We need the top panel of an indoor steel-clad power duct, round the opening for a tap-off box. x runs from the middle, y from the near edge, depth from under the rails' lips.

The rails' webs stand 112 mm apart up to y 288, with 4.1 mm holes at depth 18.5, y 10, 55, 120 and 181, and 5.5 mm ones at y 278 for M5 studs clinched in the panel. A joint nut reaches up to depth 27.5.

Inside lie an insulating cap at y 2 to 12, depth 5, and an outlet insulator from depth 1.7. Its pockets span x ±36, y 59 to 173. A free-moving earth clip reaches depth 1.5, x 50.3, y 73 to 99.

Door hinges sit at x ±28 and ±44, y 206.5, and their brake spring at x ±10, y 214.5; it lifts them with about 170 N. M4 cover screws enter at (±34, 268), the door's M3 at (0, 44). 2,000 yearly.

Depth decides the sheet: the insulator starts at 1.7 mm, so the panel is 1.5 mm galvanised steel DX51D, laser-cut and bent. Its flanges, 26.5 mm deep, stand between the webs and end 1 mm above the joint nut.

The window runs from y 52.5 to 179, at least 6 mm past the pockets. Its sides are stepped. On the right a notch out to x 50.5 leaves the earth clip 0.5 mm at each end; without it the clip would touch the panel.

Before y 43 the top is cut free of the flanges and ramps down by 3.5 mm at 8°, so that its underside meets the cap. Plain arms, 20 mm high, carry the flanges on to the first rivets.

Six 3.1 mm rivet holes take the hinges and the spring. Holes of 5.4 mm take clinch nuts for the cover, and a 4.5 x 5 mm hole passes the door's screw.

The model, in OpenSCAD:

```openscad
// Face panel. x and y run as in the brief; z runs up, and depth 0 is z = FACE_Z.

$fn = 96;
eps = 0.01;

SHEET = 1.5;
BEND_R = 1.5;
BEND_OUT = BEND_R + SHEET;
BEND_MID = BEND_R + SHEET / 2;
LENGTH = 288;  // to the far end
HEIGHT = 82;
FOOT_Z = 8;  // underside of the rails
TOP_Z = FOOT_Z + HEIGHT;
WEB_X = 56;  // inner face of the rails' webs
RIVET_Z = TOP_Z - 20;
TIE_RIVET_YS = [10, 55];
RAIL_RIVET_YS = [120, 181];
RIVET_HOLE = 4.1;
STUD_D = 5;
STUD_Y = 278;
FACE_Z = TOP_Z - SHEET;  // top of the face panel
FLANGE_H = 26.5;
RAMP_ROOT = 43;
RAMP_TOP = 39;
RAMP_L = 24.5;
RAMP_ANGLE = 8;
RAMP_W = 2 * (WEB_X - BEND_OUT);
RAMP_RUN = RAMP_L * cos(RAMP_ANGLE) + 2 * BEND_MID * sin(RAMP_ANGLE);
RAMP_DROP = RAMP_L * sin(RAMP_ANGLE) + 2 * BEND_MID * (1 - cos(RAMP_ANGLE));
ARM_H = 20;  // the flanges run on beside the ramp
WINDOW_Y = [52.5, 179];
WINDOW_X = 42.5;
WINDOW_SHORT_X = 38.5;  // at the two corners that the staggered pockets leave free
NOTCH_START = 67.5;
LEFT_NOTCH_X = 49;
LEFT_NOTCH_END = 150.5;
RIGHT_NOTCH_X = 45;
RIGHT_NOTCH_END = 162;
CATCH_W = 4.5;
CATCH_L = 5;
CATCH_Y = 44;
COVER_SCREW_HOLE = 5.4;  // for the clinch nut
TOP_SCREW_X = 34;  // the cover's screws
TOP_SCREW_Y = 268;
TOP_SCREWS = [for (side = [-1, 1]) [side * TOP_SCREW_X, TOP_SCREW_Y]];
CLIP_Y = [73, 99];
CLIP_ROOM_X = 50.5;
CLIP_PLAY = 0.5;
CLIP_ROOM_Y = [CLIP_Y[0] - CLIP_PLAY, CLIP_Y[1] + CLIP_PLAY];
HINGE_Y = 190.5;
DOOR_W = 103;
DOOR_KNUCKLE_W = 40;
KNUCKLE_GAP = 0.5;
LEAF_W = (DOOR_W - DOOR_KNUCKLE_W) / 2 - KNUCKLE_GAP;
LEAF_X = (DOOR_W - LEAF_W) / 2;
LEAF_RIVET_HOLE = 3.1;
LEAF_RIVET_Y = 16;
LEAF_RIVET_PITCH = 16;
LEAF_RIVETS = [for (side = [-1, 1], k = [-1, 1])
    [side * LEAF_X + k * LEAF_RIVET_PITCH / 2, HINGE_Y + LEAF_RIVET_Y]];
SPRING_RIVET_Y = 24;
SPRING_RIVET_PITCH = 20;
SPRING_RIVETS = [for (side = [-1, 1]) [side * SPRING_RIVET_PITCH / 2, HINGE_Y + SPRING_RIVET_Y]];

underside = FACE_Z - SHEET;
flange_edge = FACE_Z - FLANGE_H;

window_corners = [
    [-WINDOW_X, WINDOW_Y[0]],
    [WINDOW_SHORT_X, WINDOW_Y[0]],
    [WINDOW_SHORT_X, NOTCH_START],
    [RIGHT_NOTCH_X, NOTCH_START],
    [RIGHT_NOTCH_X, CLIP_ROOM_Y[0]],
    [CLIP_ROOM_X, CLIP_ROOM_Y[0]],
    [CLIP_ROOM_X, CLIP_ROOM_Y[1]],
    [RIGHT_NOTCH_X, CLIP_ROOM_Y[1]],
    [RIGHT_NOTCH_X, RIGHT_NOTCH_END],
    [WINDOW_X, RIGHT_NOTCH_END],
    [WINDOW_X, WINDOW_Y[1]],
    [-WINDOW_SHORT_X, WINDOW_Y[1]],
    [-WINDOW_SHORT_X, LEFT_NOTCH_END],
    [-LEFT_NOTCH_X, LEFT_NOTCH_END],
    [-LEFT_NOTCH_X, NOTCH_START],
    [-WINDOW_X, NOTCH_START]
];

// A block with its two upper corners rounded.
module arch(x, bottom, top, r) {
    hull() {
        for (side = [-1, 1])
            translate([side * (x - r), top - r]) circle(r);
        translate([-x, bottom]) square([2 * x, top - r - bottom]);
    }
}

module panel_section() {
    difference() {
        arch(WEB_X, flange_edge, FACE_Z, BEND_OUT);
        arch(WEB_X - SHEET, flange_edge - 1, underside, BEND_R);
    }
}

// One side of the ramp's sheet, from the root to the near end;
// r1 and r2 are its radii in the upper and the lower bend.
function ramp_side(r1, r2) =
    let (
        steps = 8,
        upper = [RAMP_TOP, FACE_Z - BEND_OUT],
        lower = [RAMP_TOP - RAMP_RUN, FACE_Z - SHEET / 2 - RAMP_DROP + BEND_MID]
    )
    concat(
        [[RAMP_ROOT + eps, upper[1] + r1]],
        [for (i = [0 : steps]) let (a = RAMP_ANGLE * i / steps) upper + r1 * [-sin(a), cos(a)]],
        [for (i = [steps : -1 : 0]) let (a = RAMP_ANGLE * i / steps) lower + r2 * [sin(a), -cos(a)]],
        [[0, lower[1] - r2]]
    );

module ramp_section() {
    top = ramp_side(BEND_OUT, BEND_R);
    bottom = ramp_side(BEND_R, BEND_OUT);
    polygon(concat(top, [for (i = [len(bottom) - 1 : -1 : 0]) bottom[i]]));
}

module face_holes(places, d) {
    for (p = places)
        translate([p[0], p[1], underside - eps]) cylinder(d = d, h = SHEET + 2 * eps);
}

module flange_holes(ys, d) {
    for (y = ys)
        translate([-WEB_X - eps, y, RIVET_Z])
            rotate([0, 90, 0]) cylinder(d = d, h = 2 * (WEB_X + eps));
}

difference() {
    union() {
        translate([0, LENGTH, 0])
            rotate([90, 0, 0]) linear_extrude(LENGTH - RAMP_ROOT) panel_section();
        rotate([90, 0, 90]) linear_extrude(RAMP_W, center = true) ramp_section();
        for (x = [-WEB_X, WEB_X - SHEET])
            translate([x, 0, flange_edge]) cube([SHEET, RAMP_ROOT + eps, ARM_H]);
    }
    translate([0, 0, underside - eps])
        linear_extrude(SHEET + 2 * eps) polygon(window_corners);
    translate([-CATCH_W / 2, CATCH_Y - CATCH_L / 2, underside - eps])
        cube([CATCH_W, CATCH_L, SHEET + 2 * eps]);
    face_holes(concat(LEAF_RIVETS, SPRING_RIVETS), LEAF_RIVET_HOLE);
    face_holes(TOP_SCREWS, COVER_SCREW_HOLE);
    flange_holes(concat(TIE_RIVET_YS, RAIL_RIVET_YS), RIVET_HOLE);
    flange_holes([STUD_Y], STUD_D);
}
```
